A laboratory furnace has a lid that opens upward about a hinge at the rear. We need the grip by which one hand opens it.

- It goes on the lid's front wall, 1.5 mm steel, centred 102 mm above the plane where lid and base meet. The inside of the wall can be reached at assembly.
- The wall is free from 54 to 126 mm above that plane, over the lid's full width of 350 mm. A shelf above the bench limits how far the part may stand out, to 40 mm.
- Four fingers must fit behind it.
- Opening takes about 30 N by estimate. With the lid open, someone may push on the grip with 100 N, parallel to the wall and towards the lid's top.
- The wall gets warm, and the grip must stay under 70 °C.
- We build 300 furnaces a year and have our own machine shop.

The hand sets the main sizes. An opening 84 mm long and 25 mm high takes four fingers, and the bar over it ends in an 11 mm round for the fingers to close on. The round sits 4.5 mm off the middle, towards the lid's top, with a sloping shoulder below it.

Each end has a solid leg, 21 × 14 mm. M5 screws from inside the lid go into blind threads 12 mm deep, 105 mm apart, so no screw shows outside.

The sideways push is the hard case. 100 N acts 32.5 mm from the wall and tips the handle about the edge of its foot, 7 mm from the screws. Each screw then holds 100 × 32.5 / 7 / 2 = 232 N. On 9 mm of engaged M5 thread, about 100 mm², that is 2.3 MPa of shear, and warm POM bears some 20 MPa. The push also bends the bar, with at most 100 × 84 / 4 / 131 = 16 MPa if the 11 mm round carries it alone, and warm POM yields at some 35 MPa. The screws are tightened to 0.8 N·m only, to spare the plastic thread.

I mill it from black POM in our own shop, as 300 a year don't need a mould, then deburr it. Aluminium would be stronger, but held for ten seconds, metal burns the skin from about 55 °C, 15 °C below the limit we were given. Plastic gives up its heat more slowly and burns only from about 70 °C in that time, so the whole handle is safe to hold up to the limit. POM itself stands 100 °C for good. Whether the grip stays under 70 °C has to be measured on the first furnace.

CAD program (CadQuery, mm):

```python
"""Handle. Its foot stands on z = 0, the outside of the lid's front wall; y = 0 lies 102 mm above
the plane where lid and base meet, and -y points to the lid's top.
Milled from POM: at 70 °C a metal grip would burn the hand."""

import cadquery as cq

SIDES = (-1, 1)
M5 = (5, 0.8)
HANDLE_L = 126
HANDLE_H = 38
HANDLE_LEG = 21
HANDLE_OPENING = 25
HANDLE_T = 14
HANDLE_SHOULDER, HANDLE_CORNER = (26, 30), 1.5
GRIP_D, GRIP_Y, GRIP_BLEND = 11, -4.5, 3
HANDLE_TAP = (12, 15)  # tapped, drilled
HANDLE_HOLES = [(s * (HANDLE_L - HANDLE_LEG) / 2, 0) for s in SIDES]


def holes(body, places, d, deep):
    """Holes from the foot's underside, as deep as given."""
    return body.cut(cq.Workplane("XY").pushPoints(places).circle(d / 2).extrude(deep))


def core_hole(thread):
    """The tap drill, in its steps of 0.05."""
    return round(20 * (thread[0] - thread[1])) / 20


def tapped(body, places, thread, deep, bottom):
    body = holes(body, places, thread[0], deep)
    return holes(body, places, core_hole(thread), bottom)


def handle_bar():
    """The extruded profile: a foot, a sloping shoulder and a round grip."""
    half, (crease, neck) = HANDLE_T / 2, HANDLE_SHOULDER
    grip = (
        cq.Workplane("YZ")
        .center(GRIP_Y, HANDLE_H - GRIP_D / 2)
        .circle(GRIP_D / 2)
        .extrude(HANDLE_L / 2, both=True)
    )
    return (
        cq.Workplane("YZ")
        .polyline([(-half, 0), (half, 0), (half, crease), (GRIP_Y, neck), (-half, neck)])
        .close()
        .extrude(HANDLE_L / 2, both=True)
        .union(grip)
        .edges("|X")
        .filter(lambda edge: crease + 0.1 < edge.Center().z < neck - 0.1)
        .fillet(GRIP_BLEND)
    )


opening = (
    cq.Workplane("XY")
    .box(HANDLE_L - 2 * HANDLE_LEG, 2 * HANDLE_T, 2 * HANDLE_OPENING)
    .edges("|Y")
    .fillet(HANDLE_CORNER)
)

result = tapped(handle_bar().cut(opening), HANDLE_HOLES, M5, *HANDLE_TAP)
```
